A swivel castor supports each rear corner of an upright pressure tank. This piece joins one castor to the tank's bottom head. Heights are from the floor, distances from the tank's axis.

- Head: stainless 304, 3 mm thick. It is a cylinder of 215 mm radius from 156 to 191 mm up. Below that it curves in with a 53 mm radius, centred 160 mm out and 151 mm up.
- Castor: a 44 mm flat top at 135 mm, 292 mm out, with an M12 stem 25 mm long. A 24 mm washer, 2.5 mm thick, and a lock nut 14.4 mm high go on it, and a socket must reach the nut.
- The castor swings through a full circle below 135 mm. Its wheel touches the floor 35 mm off the stem.
- Load 300 N, or 1,200 N off a sill.
- Wet, mild cleaners.
- 3,000 a year.

With the castor trailing outward, the load's lever to the tank is 79 + 35 = 114 mm, so a sill gives 1,200 N x 114 mm = 137 Nm. A flat plate would pass this into the thin head along one line. I use a U, laser cut and bent from 5 mm stainless 304, open at the top.

Its web lies flat on the castor. Its two cheeks rise to 52 mm at the tank and are cut to meet the cylinder, while the web meets the curve below. The weld is then spread over height and width, and the bending stress at the root is about 22 MPa. Outward the cheeks drop to 28 mm, where the moment is small.

The U is 60 mm wide, which leaves 50 mm inside for a socket on the nut. The stem passes a 13 mm hole; web, washer and nut take up 21.9 of its 25 mm. Inside bends have a radius of one thickness.

CAD program (CadQuery, mm):

```python
"""Castor bracket."""

import cadquery as cq
from math import hypot, sqrt

TANK_R = 215
BOTTOM_Z = 151
KNUCKLE_R = 53
KNUCKLE_X = 160
CASTOR_X = 198
CASTOR_Y = 215
CASTOR_H = 135
ARM_W = 60
ARM_T = 5
ARM_ROOT_H = 52
ARM_TIP_H = 28
ARM_END = 22
ARM_HOLE = 13
CASTOR_R = hypot(CASTOR_X, CASTOR_Y)


def channel(cheek, width, t):
    """A sheet U with its web on z = 0 and two cheeks of this outline."""
    section = None
    for inset in (0, t):
        block = (
            cq.Workplane("XY", origin=(0, 0, inset))
            .box(10 * width, width - 2 * inset, 4 * width, centered=(True, True, False))
            .edges("|X and <Z")
            .fillet(2 * t - inset)
        )
        section = block if section is None else section.cut(block)
    return section.intersect(cheek)


def knuckle(x, z):
    """How far the bottom head's knuckle reaches, x beside the tank's axis and z above the floor."""
    return sqrt((KNUCKLE_X + sqrt(KNUCKLE_R**2 - (BOTTOM_Z - z) ** 2)) ** 2 - x**2)


def arm_cheek():
    """A castor bracket's side, about the castor's stem: it ends on the knuckle and the band."""
    band = sqrt(TANK_R**2 - (ARM_W / 2 - ARM_T) ** 2) - CASTOR_R
    web = knuckle(0, CASTOR_H + ARM_T) - CASTOR_R
    return (
        cq.Workplane("XZ")
        .polyline([(web, 0), (ARM_END, 0), (ARM_END, ARM_TIP_H), (band + 3 * ARM_T, ARM_ROOT_H), (band, ARM_ROOT_H),
                   (band, BOTTOM_Z - CASTOR_H), (web, 2 * ARM_T)])
        .close()
        .extrude(ARM_W, both=True)
        .edges("|Y").edges(">X").edges(">Z")
        .fillet(2 * ARM_T)
    )


arm = channel(arm_cheek(), ARM_W, ARM_T)
arm = arm.cut(cq.Workplane("XY").circle(ARM_HOLE / 2).extrude(ARM_T))

result = arm
```
